This cover keeps hands off the hoist on a model crane's trolley and lets the motor's heat out. All sizes are from the hoist's axis, 48 mm above a flat deck that is 1016 mm wide. The motor reaches 494 mm to the right of the trolley's middle, its lead passes 108 mm above the deck, and a rope guard reaches 57 mm to the front. A separate rear wall will be welded on, and another housing stands 64 mm behind the axis. The deck has M4 threads 73 mm in front of the axis, at 410 and 290 mm left and 360 and 410 mm right of the middle. It carries only itself, indoors; five a year.

Sheet steel is enough for a cover that carries only itself: 1.2 mm DC01, laser cut, bent, and powder coated after welding. The front, top and both ends form this piece. It stays open at the rear, since a box this deep can't be folded from one blank.

The contents set the section. At 122 mm high it clears the motor's lead, and at 61 mm to the front its inside clears the rope guard by 2.8 mm. The length of 1010 mm nearly spans the deck and leaves 9.8 mm beyond the motor.

Four tabs, 40 mm wide, turn outward at the front foot, so the screws are reached from above with the cover in place. Six groups of five slots, 88 × 6 mm and 12 mm from middle to middle, sit high in the front wall and let warm air out. The hoist's drum, 78 mm across its flanges, turns about 23 mm behind them, and ISO 13857 asks for 10 mm behind a slot 6 mm wide. Three slots 10 mm wide in each group would let out no more air, but they would need 80 mm, 57 mm more than there is: a thin finger could reach the drum.

CAD program (FreeCAD, mm):

```python
"""Hoist housing. Its origin lies on the deck, 48 below the hoist's axis, at the trolley's middle; -y is the front."""

import FreeCAD as App
import Part
from FreeCAD import Vector

CLEAR = {3: 3.4, 4: 4.5, 5: 5.5, 6: 6.6, 8: 9}
THIN = 1.2
HOUSING_HALF, HOUSING_W, HOUSING_H = 505, 122, 122
HOUSING_FEET, FOOT_TAB, FOOT_OUT = (-410, -290, 360, 410), 40, 20
VENT_L, VENT_W, VENT_STEP, VENT_PITCH, VENT_Z = 88, 6, 12, 166, 84  # so narrow that no finger reaches the drum, ISO 13857
X, Y, Z = Vector(1, 0, 0), Vector(0, 1, 0), Vector(0, 0, 1)


def on_plane(axis, at, p):
    """The point p of the plane square to an axis; its coordinates are (y, z) or (x, z)."""
    return {"X": Vector(at, p.x, p.y), "Y": Vector(p.x, at, p.y)}[axis]


def fold(axis, points, t, start, end):
    """Sheet bent square at each point and drawn along an axis; the metal lies left of the line."""
    line = [Vector(u, v, 0) for u, v in points]
    lefts = [Z.cross(b - a).normalize() for a, b in zip(line, line[1:])]
    shifts = [lefts[0]] + [a + b for a, b in zip(lefts, lefts[1:])] + [lefts[-1]]
    other = [p + n * t for p, n in zip(line, shifts)]
    line_radii, other_radii = [0], [0]
    for a, b in zip(lefts, lefts[1:]):
        line_outside = a.cross(b).z > 0
        line_radii.append(2 * t if line_outside else t)
        other_radii.append(t if line_outside else 2 * t)
    outline = line + other[::-1]
    radii = line_radii + [0, 0] + other_radii[::-1]

    # each corner as the start, middle and end of its arc
    corners = []
    for k, (p, r) in enumerate(zip(outline, radii)):
        before = (outline[k - 1] - p).normalize()
        after = (outline[(k + 1) % len(outline)] - p).normalize()
        a, b = p + before * r, p + after * r
        centre = a + after * r
        middle = centre + (p - centre).normalize() * r if r else p
        corners.append((r, [on_plane(axis, start, q) for q in (a, middle, b)]))

    edges = []
    for k, (r, (a, middle, b)) in enumerate(corners):
        if r:
            edges.append(Part.Arc(a, middle, b).toShape())
        edges.append(Part.LineSegment(b, corners[(k + 1) % len(corners)][1][0]).toShape())
    way = {"X": X, "Y": Y}[axis]
    return Part.Face(Part.Wire(edges)).extrude(way * (end - start))


def slot(x, z, length, width, start, end):
    """A slot along x, cut along y from start to end."""
    r, u = width / 2, (length - width) / 2
    edges = [
        Part.LineSegment(Vector(x - u, start, z - r), Vector(x + u, start, z - r)).toShape(),
        Part.Arc(Vector(x + u, start, z - r), Vector(x + u + r, start, z), Vector(x + u, start, z + r)).toShape(),
        Part.LineSegment(Vector(x + u, start, z + r), Vector(x - u, start, z + r)).toShape(),
        Part.Arc(Vector(x - u, start, z + r), Vector(x - u - r, start, z), Vector(x - u, start, z - r)).toShape(),
    ]
    return Part.Face(Part.Wire(edges)).extrude(Y * (end - start))


w, h, half, edge = HOUSING_W / 2, HOUSING_H, HOUSING_HALF, 2 * THIN
front = fold("X", [(0, h), (-w, h), (-w, edge)], THIN, edge - half, half - edge)
top = fold("Y", [(half, 0), (half, h), (-half, h), (-half, 0)], THIN, edge - w, w)
feet = [
    fold("X", [(-w, 10), (-w, THIN), (-w - FOOT_OUT, THIN)], THIN, x - FOOT_TAB / 2, x + FOOT_TAB / 2)
    for x in HOUSING_FEET
]
housing = front.multiFuse([top] + feet).removeSplitter()

vents = [
    slot((k - 2.5) * VENT_PITCH, VENT_Z + n * VENT_STEP, VENT_L, VENT_W, -w - 1, THIN - w + 1)
    for k in range(6)
    for n in range(-2, 3)
]
screws = [
    Part.makeCylinder(CLEAR[4] / 2, THIN + 2, Vector(x, -(w + FOOT_OUT - 8), -1))
    for x in HOUSING_FEET
]
housing = housing.cut(Part.makeCompound(vents + screws))

result = housing
Part.show(result)
```
